Please draw the bottom of a control cabinet that is screwed onto a robot's base. Datum: front centre of the cabinet, on the base's top; x right, y back.

- Walls, 1.5 mm sheet, have inner faces at x = ±169.5, y = 1.5 and y = 733.5. The front corners are chamfered 24 mm on the outside.
- M6 threads in the base: (±110, 130) and (±110, 620).
- A cable bundle in a 60 mm grommet rises at (-90, 400).
- An earth stud with nut and ring lug stands on the base at (40, 450).
- Hoses of 6 to 12 mm drop between x = -143 and -103: one group at y 496 to 582, the other at y 656 to 704.
- They drop inside a niche for the air gear, open to the outside and shut off from the switchgear. Its 1.5 mm walls are welded onto this part: one along x = -85 to -83.5 as far as the back wall, one along y = 474 to 475.5 as far as the left wall.

The cabinet weighs 60 kg. Somebody may lean on it with 500 N, 950 mm up. Indoors, 200 a year.

Leaning sets the load: 500 x 0.95 = 475 N m. Two screws hold it over about 0.28 m to the opposite edge, so each pulls 0.85 kN. I take 3 mm S235, twice the walls, because that pull arrives at four points. Round a 10 mm screw head, 60 mm from the wall, it would bend 2 mm sheet to between 330 and 510 MPa, depending on how firmly the wall holds the edge, and DC01 yields at 280 MPa at most. 3 mm divides the stress by 2.25, to 227 MPa at most, under the 235 MPa at which S235 yields.

Two neighbours follow from the 3 mm. I ask the niche's designer to start its walls 3 mm above the base's top, 1 mm higher than on a 2 mm floor. The cable grommet must grip 5 mm: this floor and the base's own 2 mm sheet.

It is a flat laser-cut sheet that fits between the walls and is welded to them all round. A bent rim would only double the walls. The front corners are cut back 23.4 mm, which follows the inside of the chamfered front with a small gap for the weld.

One long opening for all hoses would swallow the screw at (-110, 620). So there are two, both 58 wide with 12 mm corners, and the 52 mm land between them carries that screw.

The hole over the earth stud is 30 mm, so a socket and the ring lug go in from above and the wire stays on the base's own metal.

The part in CadQuery (millimetres):

```python
"""Cabinet floor. The origin lies on the ground, 195 below the brief's datum: the base's top, the deck, is at z = 195."""

import math
import cadquery as cq

DECK_Z = 195
FLOOR_THICK = 3  # S235, for the pull at the four screws
CROSS_YS = (130, 620)
FLOOR_WAY = (-90, 400, 60)  # cables down through cabinet floor and deck
AIR_HOLES = [(-158, -100, 484, 594, 12), (-158, -100, 646, 714, 12)]  # hoses and drains down through the niche's floor and the deck
CABINET_W = 342
CABINET_L = 735
CORNER = 24
SHEET = 1.5
HALF = CABINET_W / 2
FLOOR_SCREWS = [(x, y) for x in (-110, 110) for y in CROSS_YS]
CLEAR = {6: 6.6}
DECK_EARTH = (40, 450)

x, cut = HALF - SHEET, CORNER - SHEET * (2 - math.sqrt(2)) + 0.3
floor = (
    cq.Workplane("XY", origin=(0, SHEET, DECK_Z))
    .box(2 * x, CABINET_L - 2 * SHEET, FLOOR_THICK, centered=(True, False, False))
    .edges("|Z and <Y")
    .chamfer(cut)
)

for x0, x1, y0, y1, r in AIR_HOLES:
    opening = (
        cq.Workplane("XY", origin=((x0 + x1) / 2, (y0 + y1) / 2, DECK_Z))
        .rect(x1 - x0, y1 - y0)
        .extrude(FLOOR_THICK)
        .edges("|Z")
        .fillet(r)
    )
    floor = floor.cut(opening)

floor = (
    floor.faces(">Z")
    .workplane(origin=(0, 0, 0))
    .pushPoints(FLOOR_SCREWS)
    .hole(CLEAR[6])
    .pushPoints([FLOOR_WAY[:2]])
    .hole(FLOOR_WAY[2])
    .pushPoints([DECK_EARTH])
    .hole(30)
)

result = floor
```
